Two tail halves slide onto a common 12 mm rod and are locked by one M4 screw in each, put in from below through a thin plastic skin and threaded into the rod. Tightening it would dent the skin, because there is nothing between skin and rod. Design what goes there.

In each half the screw sits 90 from the aircraft's middle. A rib at 100, 3 thick, stands beside it, and your part is bonded to that rib. The skin's inner face is about 24 below the rod's axis and slightly curved fore and aft. The rod must still slide through when the tail is taken apart. In flight the halves pull apart with up to 160 N. 120 a year.

The screw pulls skin and rod toward each other, so the gap needs a solid column in compression. I fill it with a block 20 long and 16.9 wide, centred on the screw and bonded to the rib.

The base follows the skin's curve, less a glue line. The screw's 7.6 head still presses on a ring of only about 30 mm² of skin, but with about 320 mm² of block behind it the skin cannot bend inward. The ring limits the torque: 0.4 N m pulls with about 500 N and presses the plastic with 17 MPa, so the screw is tightened no further. The top runs 10 above the rod's axis, so the block wraps right round the rod and guides it as the halves are pushed together. That bore is 12.3, loose enough to slide. A 4.5 hole leads the M4 up to its thread and helps to find it blind.

PA12 printed from powder gives the curved base and the crossing holes in one step. A milled block would need a shaped cut for a piece that is lightly loaded. The 160 N that pulls the halves apart goes through the screw, which bears on the sides of its hole. From there it pulls on the block's bond to the rib, about 560 mm², with 0.3 MPa.

CAD program (FreeCAD, mm):

```python
"""Tail lock block. Fills the room between the rod (the joiner) and the skin round the screw.

The origin lies on the rod's axis at the screw, 90 from the aircraft's middle: x points forward, y up, z along the rod.
"""

import math
import FreeCAD as App
import Part
from FreeCAD import Vector

BOND = 0.15  # epoxy line between a shell and what it is closed round
PLY = 3
CLEAR = {3: 3.4, 4: 4.5, 5: 5.5, 6: 6.6, 8: 9}  # ISO 273 medium
SKIN = 0.8
FOIL_SHARES = (0.26, 0.34, 0.43, 0.53, 0.64)  # the stretch of the section round the block
TAIL_X, TAIL_CHORD, TAIL_FOIL = -2055, 560, 0.09
TAIL_JOINER = (-2285, 12)
TAIL_JOINT_RIB = 100
TAIL_LOCK_Y = 90


def foil_point(s, thick):
    """A point of a symmetric four-digit section of chord 1, on its lower face."""
    half = 5 * thick * (0.2969 * math.sqrt(s) - 0.126 * s - 0.3516 * s**2 + 0.2843 * s**3 - 0.1036 * s**4)
    return Vector(-s, -half, 0)


def foil_corners(nose, chord, foil, inset=0.0):
    """Where the section's tangents cross, along the lower face from front to back."""
    inner = [Vector(nose - SKIN, 0, 0) + foil_point(s, foil) * (chord - 2 * SKIN) for s in FOIL_SHARES]
    lines = []
    for p, q in zip(inner, inner[1:]):
        out = Vector(p.y - q.y, q.x - p.x, 0).normalize()
        lines.append((out.x, out.y, out.dot(p) + SKIN - inset))
    return [
        Vector((c * e - b * f) / (a * e - b * d), (a * f - c * d) / (a * e - b * d), 0)
        for (a, b, c), (d, e, f) in zip(lines, lines[1:])
    ]


TAIL = (TAIL_X - TAIL_JOINER[0], TAIL_CHORD, TAIL_FOIL)

width = 2 * (TAIL_JOINT_RIB - PLY / 2 - TAIL_LOCK_Y) - 0.1

# The arc that blends the tangents below the rod
a, b, c = foil_corners(*TAIL)
skin_radius = 0.48 * (min((b - a).Length, (c - b).Length) - SKIN) / math.tan((b - a).getAngle(c - b) / 2)
centre = foil_corners(*TAIL, skin_radius)[1]
radius = skin_radius - SKIN - BOND


def at(x, y):
    return Vector(x, y, -width / 2)


def on_skin(x):
    return at(x, centre.y - math.sqrt(radius**2 - (x - centre.x) ** 2))


r = 1  # upper corners
k = r * (1 - math.sqrt(0.5))
profile = Part.Wire([
    Part.LineSegment(on_skin(-10), at(-10, 10 - r)).toShape(),
    Part.Arc(at(-10, 10 - r), at(-10 + k, 10 - k), at(-10 + r, 10)).toShape(),
    Part.LineSegment(at(-10 + r, 10), at(10 - r, 10)).toShape(),
    Part.Arc(at(10 - r, 10), at(10 - k, 10 - k), at(10, 10 - r)).toShape(),
    Part.LineSegment(at(10, 10 - r), on_skin(10)).toShape(),
    Part.Arc(on_skin(10), on_skin(0), on_skin(-10)).toShape(),
])
part = Part.Face(profile).extrude(Vector(0, 0, width))

part = part.cut(Part.makeCylinder((TAIL_JOINER[1] + 0.3) / 2, width + 2, Vector(0, 0, -width / 2 - 1)))
part = part.cut(Part.makeCylinder(CLEAR[4] / 2, 40, Vector(0, 0, 0), Vector(0, -1, 0)))

result = part
Part.show(result)
```
